Floor-standing cable trays, 1,200 long, are joined end to end, and each rests on a single support at its middle. The joints must therefore keep the trays from tipping, for instance when someone leans on an end with 100 N. The tray walls are 100 high and 1.5 thick, with 6.6 mm holes at 20, 45, 70, 95 and 120 from the end, in rows 35 and 70 above the base. A joint has one connecting piece on each side, eight in a product and 480 a year.

Leaning on a tray's end makes 100 x 0.6 = 60 N m, so each connecting piece takes 30. Two M6 screws per tray are enough if they stand far apart. I use the hole nearest the joint in the lower row and the farthest in the upper row, 106 apart, which leaves about 280 N on each screw.

The piece is a flat plate, 270 x 65, of the same 1.5 mm galvanised sheet as the trays. This leaves 15 from each hole's centre to the nearest edges, and keeps the plate within the height of the wall. The four holes are symmetrical about the joint, so one plate serves both sides of the tray. It is laser cut with corners of 5, and its edges are broken by 0.3 by hand.

The model, in build123d:

```python
"""Splice plate."""

import math
from build123d import *

THIN = 1.5
SPLICE_HOLES, SPLICE_PITCH, SPLICE_FIRST, SPLICE_ROWS = 5, 25, 20, (35, 70)
SPLICE_H = 65
CLEAR = {4: 4.5, 5: 5.5, 6: 6.6, 8: 9, 10: 11, 12: 13.5, 16: 17.5, 20: 22}
EDGE_BREAK = 0.3  # brushed onto the cut edges of what is too long to tumble
CUT = Mode.SUBTRACT
SIDES = (-1, 1)
SPLICE_AT = [SPLICE_FIRST + k * SPLICE_PITCH for k in range(SPLICE_HOLES)]
SPLICE_BOLTS = [(s * SPLICE_AT[k], z) for s in SIDES for k, z in zip((0, -1), SPLICE_ROWS)]


def across(axis, at=0.0):
    """The plane square to an axis; its u and v are the other two axes in the order x, y, z."""
    return {"X": Plane.YZ.offset(at), "Y": Plane.XZ.offset(-at), "Z": Plane.XY.offset(at)}[axis]


def prism(sketch, axis, start, end, mode=Mode.ADD):
    """Extrudes a flat sketch along an axis."""
    way = Vector(*(a == axis for a in "XYZ")) * math.copysign(1, end - start)
    extrude(across(axis, start) * sketch, abs(end - start), dir=way, mode=mode)


def rounds(axis, d, start, end, at=((0, 0),), mode=Mode.ADD, bore=0):
    """Bosses, rings or holes along an axis."""
    with BuildSketch() as section:
        with Locations(*at):
            Circle(d / 2)
            if bore:
                Circle(bore / 2, mode=CUT)
    prism(section.sketch, axis, start, end, mode)


def holes(axis, d, start, end, at=((0, 0),)):
    rounds(axis, d, start, end, at, CUT)


def slab(axis, w, h, start, end, at=((0, 0),), r=0, corner=0, mode=Mode.ADD):
    """Rectangular pads or pockets along an axis, with round or chamfered corners."""
    with BuildSketch() as section:
        with Locations(*at):
            RectangleRounded(w, h, r) if r else Rectangle(w, h)
        if corner:
            chamfer(section.vertices(), corner)
    prism(section.sketch, axis, start, end, mode)


def break_edges(part, size=EDGE_BREAK):
    """Chamfers the cut edges of a sheet, plate or tube, but not bends, nor the short edges across a wall."""
    normals = {}
    for face in part.faces():
        for edge in face.edges().filter_by(lambda e: e.length > 10):
            normals.setdefault(edge, []).append(face.normal_at(edge @ 0.5))
    chamfer([edge for edge, (a, b) in normals.items() if abs(a.dot(b)) < 0.5], size)


with BuildPart() as plate:
    slab("Z", 2 * SPLICE_AT[-1] + 30, SPLICE_H, 0, THIN, [(0, sum(SPLICE_ROWS) / 2)], r=5)
    break_edges(plate.part)
    holes("Z", CLEAR[6], 0, THIN, SPLICE_BOLTS)

result = plate.part
```
